A V-belt drive runs along the left side of a tracked machine. Cover it from outside and above.

Places in mm: x left of centre, y from the nose, z from the ground.
- Pulleys, x 222 to 285: 140 across at (316, 370), sliding 12 forward, and 232 across at (955, 400). A 90 mm jockey at y 700 sits between z 380 and 452; its bolt's head reaches x 307.
- A clutch rod at (955, 400) reaches x 318.
- Mounts: M6 threads at (440, 402) and (730, 422), on faces at x 297.
- Below: the track, from x 315 outward, up to z 335 at the rear; its slack top run sags to about z 245 near y 660.
- Above: the hood's edge passes (205, 478), (330, 512) and (600, 526). A gear handle's grip, 27 across, lies at (976, 554) from x 259 outward.
- Chaff must fall out below.
- Sun, stones and knocks. It comes off for belt changes.
- 200 a year.

At 200 a year a 0.9 m cover suits vacuum forming: one mould side, and a shell in one piece. ASA stands sunlight. The wall is nominally 3 mm.

The outline is a taut loop round two circles, of radius 86 in front and 138 at the rear. It stays about 15 mm off the large pulley and 5 mm off the jockey at its highest. The side walls slope 3 degrees and the outer edge has an 18 mm radius, so the sheet leaves the mould and thins less at the corner. Drawn 90 mm deep, it nearly doubles its area, so it must start about 6 mm thick to leave 3 mm on average.

The face lies at x 312. A round bump over the clutch reaches x 348 and clears the rod, and a raised rib along the face stiffens it. Two 6.6 mm holes take the screws, and 12 mm spacer sleeves on them fill the gap between the mounts and the inside of the face.

The lower edge is trimmed straight at z 345, 10 mm above the track at its highest, and the cover is open below, so chaff drops out. The belts' lower run hangs below this edge. That is a hazard: over the sagging track the gap is 100 mm high, and would be up to 140 mm under an edge arched to 389, and a hand can reach the belts where they run onto the front pulley. So the frame's designer is asked for a 2 mm steel plate below, between the cover's end walls: x 297 to 299, y 205 to 1065, z 230 to 355. It laps 10 mm behind the cover's edge, and reaches 15 mm below the top of the track where that sags most. It is screwed to the posts that carry the mounts and to two more, welded to the track frame at y 230 and 1030 and ending at z 290. Without these, 20 N at its rear end would bend it about 15 mm, and the turning pulley is 12 mm away. Its front end is folded inward to x 225 and reaches down to z 180, just above the idler's guide, so that no hand comes in from ahead. Chaff still falls out behind the plate, which comes off too for belt changes. The cover alone doesn't close the gap: the belts must not run until the plate is on.

The part in CadQuery (millimetres):

```python
"""Belt guard."""

import math
import cadquery as cq


def polar(at, radius, angle):
    return (at[0] + radius * math.cos(math.radians(angle)), at[1] + radius * math.sin(math.radians(angle)))


CLEAR = {3: 3.4, 4: 4.5, 5: 5.5, 6: 6.6, 8: 9, 10: 11, 12: 13.5, 16: 17.5}  # clearance holes
STAY_YS = (440, 730)
STAY_ZS = (402, 422)
CRANK = (316, 370)
MAIN_CENTRES = 640
MAIN_SLOPE = 2.7
CLUTCH = polar(CRANK, MAIN_CENTRES, MAIN_SLOPE)
GUARD_X, GUARD_WALL, GUARD_Z = (222, 312), 3, 345
GUARD_BODY, GUARD_RIB, GUARD_BUMP = [((272, 370), 86), (CLUTCH, 138)], [((290, 418), 20), ((870, 482), 26)], [(CLUTCH, 56)]


def hull(circles, grow, z):
    """The taut outline round one or two circles (centre, radius), at height z."""
    flat = cq.Workplane("XY", origin=(0, 0, z))
    if len(circles) == 1:
        centre, radius = circles[0]
        return flat.moveTo(*centre).circle(radius + grow)
    (a, r), (b, q) = circles
    along = heading(a, b)
    lean = math.degrees(math.acos((r - q) / math.dist(a, b)))
    r, q = r + grow, q + grow
    start = polar(a, r, along - lean)
    return (
        flat.moveTo(*start)
        .lineTo(*polar(b, q, along - lean))
        .threePointArc(polar(b, q, along), polar(b, q, along + lean))
        .lineTo(*polar(a, r, along + lean))
        .threePointArc(polar(a, r, along + 180), start)
        .close()
    )


def heading(a, b):
    return math.degrees(math.atan2(b[1] - a[1], b[0] - a[0]))


def guard_body(inset, low):
    """The belt guard as a solid, drawn as it stands, with z for the machine's x."""
    inner, outer = GUARD_X
    body = cq.Workplane("XY")
    for circles, start, top, slope, edge in (
        (GUARD_BODY, inner, outer, 3, 18),
        (GUARD_RIB, outer - 6, outer + 8, 35, 8),
        (GUARD_BUMP, outer - 6, outer + 36, 30, 14),
    ):
        base = low if start == inner else start
        grow = (start - base) * math.tan(math.radians(slope)) - inset / math.cos(math.radians(slope))
        rise = (
            hull(circles, grow, base)
            .extrude(top - inset - base, taper=slope)
            .faces(">Z")
            .edges()
            .fillet(edge - inset)
        )
        body = rise if start == inner else body.union(rise)
    return body


guard = guard_body(0, GUARD_X[0]).cut(guard_body(GUARD_WALL, GUARD_X[0] - 10))

# the belts below this edge need the plate on the frame
guard = guard.cut(cq.Workplane("XY").box(1200, GUARD_Z, 400, centered=False))

guard = guard.cut(
    cq.Workplane("XY").pushPoints(list(zip(STAY_YS, STAY_ZS))).circle(CLEAR[6] / 2).extrude(400)
)

result = guard
```
